On top of a servo motor sits a small zinc case with the interface electronics, which warms to nearly 90 °C; its open top must be closed against water jets for the motor's whole life. Measured from the case's swivel axis, the rim is a half circle of 18 mm radius that runs on as a box 36 mm wide to x = 38 mm, with 3.8 mm corners and a 1.8 mm wall. M2.5 threads stand in bosses, 7.2 mm across, at (-9.8, ±11.7) and (34.8, ±14.8) mm. A rubber gasket, 1 mm thick, lies on the rim inside the screws and wants about 20 % squeeze. The tallest part inside ends 3.5 mm below the rim. One a motor makes 20,000 a year.

At nearly 90 °C a zinc lid would creep under the screws and slowly release the gasket, so the lid is A380 aluminium. It is die-cast to size and tumbled, with no machining.

Four feet, 4.4 mm across and 0.8 mm high, stand round the screw holes and seat on the metal rim. They squeeze the 1 mm gasket to 0.8 mm, however hard the screws are tightened, and the screws clamp metal on metal.

The top is 2 mm thick and follows the rim's outline. A lip, 1.5 mm thick, drops 2 mm from the underside and fits inside the case with 0.3 mm of play, which locates the lid while the screws go in. It reaches 1.2 mm below the rim and stays clear of the parts inside.

The holes are cored at 2.9 mm and widen upward by 2 degrees, so the casting leaves the die freely.

The model, in FreeCAD:

```python
"""Module lid."""

import math

import FreeCAD as App
import Part
from FreeCAD import Vector

DRAFT_IN = 2
DRAFT_PIN = 3
M25_CLEAR = 2.9
CASE_R, CASE_TAIL, CASE_CORNER, CASE_WALL = 18, 38, 3.8, 1.8
LID_BOSS_D = 7.2
LID_FOOT_D = 4.4
LID_POINTS = [(x, side * y) for x, y in ((-9.8, 11.7), (CASE_TAIL - 3.2, CASE_R - 3.2)) for side in (1, -1)]
GASKET_GAP = 0.8
LID_T = 2
LIP_H = 2
LIP_T = 1.5
LIP_PLAY = 0.3


def segment(start, centre, end):
    """A line from start to end, or the shorter arc if there is a centre."""
    if centre is None:
        return Part.LineSegment(start, end).toShape()
    middle = (start + end) * 0.5 - centre
    middle.normalize()
    return Part.Arc(start, centre + middle * (start - centre).Length, end).toShape()


def case_outline(inset=0.0, bosses=False, z=0.0, lean=0.0):
    """The module in plan at height z, so far inside its rim; with bosses, it also keeps that far, less the case's wall, from the lid's screw bosses.

    The lean moves the whole outline further in, its roundings included.
    """
    inset += lean
    r = CASE_R - inset
    tail = CASE_TAIL - inset
    origin = Vector(0, 0, z)

    # upper half, counter-clockwise: points with the arc centres (None for a line) between them
    if bosses:
        corner = 1.8 - lean
        reach = LID_BOSS_D / 2 + inset - CASE_WALL + corner
        front = Vector(*LID_POINTS[0], z)
        back = Vector(*LID_POINTS[2], z)
        c1 = Vector(tail - corner, back.y - math.sqrt(reach**2 - (back.x - tail + corner) ** 2), z)
        c2 = Vector(back.x - math.sqrt(reach**2 - (back.y - r + corner) ** 2), r - corner, z)
        inner = r - corner
        distance = math.hypot(front.x, front.y)
        middle = math.atan2(front.y, front.x)
        turn = math.acos((inner**2 + distance**2 - reach**2) / (2 * inner * distance))
        c3, c4 = [
            Vector(inner * math.cos(a), inner * math.sin(a), z) for a in (middle - turn, middle + turn)
        ]
        share = corner / reach
        upper = [
            Vector(tail, c1.y, z), c1,
            c1 + (back - c1) * share, back,
            c2 + (back - c2) * share, c2,
            Vector(c2.x, r, z), None,
            Vector(0, r, z), origin,
            origin + (c3 - origin) * (r / inner), c3,
            c3 + (front - c3) * share, front,
            c4 + (front - c4) * share, c4,
            origin + (c4 - origin) * (r / inner),
        ]
    else:
        corner = CASE_CORNER - inset
        upper = [
            Vector(tail, r - corner, z), Vector(tail - corner, r - corner, z),
            Vector(tail - corner, r, z), None,
            Vector(0, r, z),
        ]
    lower = [p if p is None else Vector(p.x, -p.y, p.z) for p in reversed(upper)]

    edges = [segment(*upper[i:i + 3]) for i in range(0, len(upper) - 2, 2)]
    edges.append(Part.Arc(upper[-1], Vector(-r, 0, z), lower[0]).toShape())
    edges += [segment(*lower[i:i + 3]) for i in range(0, len(lower) - 2, 2)]
    edges.append(segment(lower[-1], None, upper[0]))
    return Part.Wire(edges)


def drafted(inset, start, end, angle, bosses=False):
    """The case outline raised from z = start to end; its sides lean in by the angle, or out if that is negative."""
    lean = abs(end - start) * math.tan(math.radians(angle))
    return Part.makeLoft(
        [case_outline(inset, bosses, start), case_outline(inset, bosses, end, lean)], True, True
    )


lid = drafted(0, 0, LID_T, DRAFT_PIN)
lid = lid.makeFillet(0.4, [e for e in lid.Edges if e.CenterOfMass.z > LID_T - 0.01])

lip = drafted(CASE_WALL + LIP_PLAY, 0, -LIP_H, DRAFT_PIN, bosses=True)
lip = lip.cut(drafted(CASE_WALL + LIP_PLAY + LIP_T, 0, -LIP_H, -DRAFT_PIN, bosses=True))
lid = lid.fuse(lip).removeSplitter()

seat, ceiling = sorted([f for f in lid.Faces if abs(f.CenterOfMass.z) < 0.01], key=lambda f: f.Area)
seat_edges = [e for w in seat.Wires if not w.isSame(seat.OuterWire) for e in w.Edges]
lid = lid.makeFillet(LIP_PLAY, seat_edges + ceiling.Edges)

# four feet seat on the rim and limit the gasket's squeeze
foot_r = LID_FOOT_D / 2
foot_tip_r = foot_r - GASKET_GAP * math.tan(math.radians(DRAFT_PIN))
feet = [
    Part.makeCone(foot_r, foot_tip_r, GASKET_GAP, Vector(x, y, 0), Vector(0, 0, -1)) for x, y in LID_POINTS
]
lid = lid.fuse(feet).removeSplitter()

hole_h = GASKET_GAP + LID_T
hole_r = M25_CLEAR / 2
hole_top_r = hole_r + hole_h * math.tan(math.radians(DRAFT_IN))
holes = [Part.makeCone(hole_r, hole_top_r, hole_h, Vector(x, y, -GASKET_GAP)) for x, y in LID_POINTS]
lid = lid.cut(holes)

result = lid
Part.show(result)
```
